This shaft carries the rotor of a wheel motor and drives a planetary gearbox. z is measured along the axis, positive toward the wheel.

- Gearbox sun: bore 12, 4 mm key, z = 1 to 24, bonded, which alone holds it lengthwise
- Bearings 6002 (15 × 32 × 9): z = -16 to -7 and -63 to -54
- Rotor ring: bore 51, z = -45.5 to -22.5, bonded, fitted from the negative end
- Brake disc: bore 14, 5 mm key, hub z = -84 to -65
- Encoder ring: bore 10 with a flat 4.5 mm from the axis, z = -109 to -103, held by an M4 screw in the shaft's end

Peak torque is 6.5 N m at the sun, speed 3200 rpm, and the brake holds 4 N m. It runs in a closed housing. Two per robot, 100 a year.

Five things must run true on one axis, so the shaft is a single turned piece of C45, 130.8 mm long, including the large seat for the rotor. That seat is 50.96 mm, which leaves a thin film for the adhesive, and a 54 mm collar stops the ring at z = -22.5.

Diameters fall toward both ends, so every part slides on from its own side. Both bearings are pressed on 15.01 mm seats against 20 mm shoulders. The encoder's seat ends 0.2 mm inside its ring, so the end screw clamps the ring and not the shaft.

The sun's end is the most highly stressed. Counting only the 9.5 mm left under the keyway as a round bar, 6.5 N m gives 39 MPa in shear. Both keyways and the encoder's flat face the same way and are milled in one set-up.

CAD program (CadQuery, mm):

```python
"""Rotor shaft."""

import math
import cadquery as cq

STACK_Z = (-45.5, -22.5)
SUN_KEY = (4, 16, 10)
BRAKE_KEY = (5, 16, -75)
ENCODER_Z = (-109, -103)
ENCODER_FLAT = 4.5
SHAFT_OUT = [ENCODER_Z[0] + 0.2, (9.98, ENCODER_Z[1]), (13.98, -64), (15.01, -54), (20, STACK_Z[0]), (50.96, STACK_Z[1]), (54, -20), (20, -16), (15.01, -5), (11.97, 22)]
PITCH = {4: 0.7}
CORE = {4: 3.3}


def tapped(m, depth, at):
    """A blind hole ends in the drill's point; a blind thread is drilled three pitches deeper."""
    r, core = m / 2, CORE[m] / 2
    end = depth + 3 * PITCH[m]
    return (
        cq.Workplane("XZ", origin=at)
        .polyline([(0, 0), (r, 0), (r, depth), (core, depth), (core, end), (0, end + 0.6 * core)])
        .close()
        .revolve(360, (0, 0), (0, 1))
    )


def contour(steps, edge=0.5):
    """(radius, z) along a list of steps, each free edge with its lead-in chamfer."""
    zs, rs, points = [steps[0], *(s[1] for s in steps[1:])], [s[0] / 2 for s in steps[1:]], []
    for k, r in enumerate(rs):
        drops = (edge if j in (-1, len(rs)) else max(r - rs[j], 0) for j in (k - 1, k + 1))
        first, last = (drop if drop < edge + 0.05 else edge for drop in drops)
        points += [(r - first, zs[k]), (r, zs[k] + first), (r, zs[k + 1] - last), (r - last, zs[k + 1])]
    return [p for k, p in enumerate(points) if not k or math.dist(p, points[k - 1]) > 1e-6]


KEY_SEATS = [(*SUN_KEY, 6 - 2.5), (*BRAKE_KEY, 7 - 3)]  # DIN 6885 A: width, length, middle, floor above the axis

outer = contour(SHAFT_OUT)
shaft = (
    cq.Workplane("XZ")
    .polyline([(0, outer[0][1]), *outer, (0, outer[-1][1])])
    .close()
    .revolve(360, (0, 0), (0, 1))
)

for wide, long, z, floor in KEY_SEATS:
    shaft = shaft.cut(cq.Workplane("YZ", origin=(floor, 0, z)).slot2D(long, wide, 90).extrude(wide))

# it turns the encoder's ring
shaft = shaft.cut(
    cq.Workplane("XY", origin=(ENCODER_FLAT, 0, ENCODER_Z[0]))
    .box(10 - ENCODER_FLAT, 20, ENCODER_Z[1] - ENCODER_Z[0], centered=(False, True, False))
)

shaft = shaft.cut(tapped(4, 11, (0, 0, SHAFT_OUT[0])))

result = shaft
```
